- Hinge pin for one side of a model jaw, also the axle of a latch.
- Datum: the outer face of the upper cheek, z = 0, outward positive, in mm.
- Upper cheek: aluminium, z 0 to −2.5, with a 4.0 mm reamed hole. The pin must stay fast in it.
- Lower cheek: z −4.0 to −6.5, with a slot 3.2 mm wide in which the pin slides 4 mm. The two cheeks must not rub.
- A steel latch, 1.2 mm thick with a 4.8 mm hole, swings freely against the outside of the upper cheek.
- A spring passes at z −10.
- Up to 140 N across the pin at the lower cheek.
- It must not work its way out over years of use.
- 12,000 a year, two in each product.

All the steps fall from one head, so the pin can be cold headed from C10C wire, then nickel plated. It is 13.5 mm long.

Under the 6 mm head, a journal of 4.6 mm by 1.6 mm leaves the latch 0.4 mm of end play. Next comes a knurl, 4.1 mm across, pressed into the 4.0 mm hole until the journal's shoulder meets the cheek. A 3.9 mm collar, 1.2 mm long, holds the cheeks apart with 0.3 mm to spare.

The 3 mm stub runs in the slot. 140 N at the middle of the lower cheek acts 1.55 mm from the stub's root, 217 N·mm or about 82 MPa, which is low for headed steel.

Near the tip, a 2.3 mm groove takes a standard retaining clip, a second safeguard behind the press fit. It is too deep to roll, so it is turned.

The part in CadQuery (millimetres):

```python
"""Pivot pin. The journal's shoulder stands on z = 0. A clip inside the lower cheek keeps the pin from working out."""

import cadquery as cq

SHEET = 2.5
UPPER_X, LOWER_X = 34.3, 30.3  # outer faces of the cheeks
PIN_HEAD_D, PIN_HEAD_L, PIN_EDGE_R, PIN_LEAD = 6, 3, 0.6, 0.3
JOURNAL_D, JOURNAL_L = 4.6, 1.6  # the pivot pin where the latch swings
KNURL_D = 4.1
COLLAR_D, SIDE_PLAY = 3.9, 0.3  # where it holds the cheeks apart
STUB_D, STUB_L = 3, 5.2  # where it runs in the slot
CLIP_GROOVE = 2.3
CLIP_T = 0.6
CLIP_PLAY = 0.05
CLIP_GAP = 0.6

COLLAR_L = UPPER_X - SHEET - LOWER_X - SIDE_PLAY
STUB_TOP = -SHEET - COLLAR_L
STUB_END = STUB_TOP - STUB_L
CLIP_X = LOWER_X - SHEET - CLIP_GAP  # the clip's face toward the cheek
GROOVE_Z = CLIP_X - UPPER_X - CLIP_T - CLIP_PLAY / 2

# Half the section of the pin along z, its head at the top
pin = (
    cq.Workplane("XZ")
    .moveTo(0, STUB_END)
    .lineTo(STUB_D / 2 - PIN_LEAD, STUB_END)
    .lineTo(STUB_D / 2, STUB_END + PIN_LEAD)
    .lineTo(STUB_D / 2, STUB_TOP)
    .lineTo(COLLAR_D / 2, STUB_TOP)
    .lineTo(COLLAR_D / 2, -SHEET)
    .lineTo(KNURL_D / 2, -SHEET + PIN_LEAD)
    .lineTo(KNURL_D / 2, 0)
    .lineTo(JOURNAL_D / 2, 0)
    .lineTo(JOURNAL_D / 2, JOURNAL_L)
    .lineTo(PIN_HEAD_D / 2, JOURNAL_L)
    .lineTo(PIN_HEAD_D / 2, JOURNAL_L + PIN_HEAD_L)
    .lineTo(0, JOURNAL_L + PIN_HEAD_L)
    .close()
    .revolve(360, (0, 0), (0, 1))
    .faces(">Z")
    .edges()
    .fillet(PIN_EDGE_R)
)

groove = (
    cq.Workplane("XY", origin=(0, 0, GROOVE_Z))
    .circle(STUB_D)
    .circle(CLIP_GROOVE / 2)
    .extrude(CLIP_T + CLIP_PLAY)
)

result = pin.cut(groove)
```
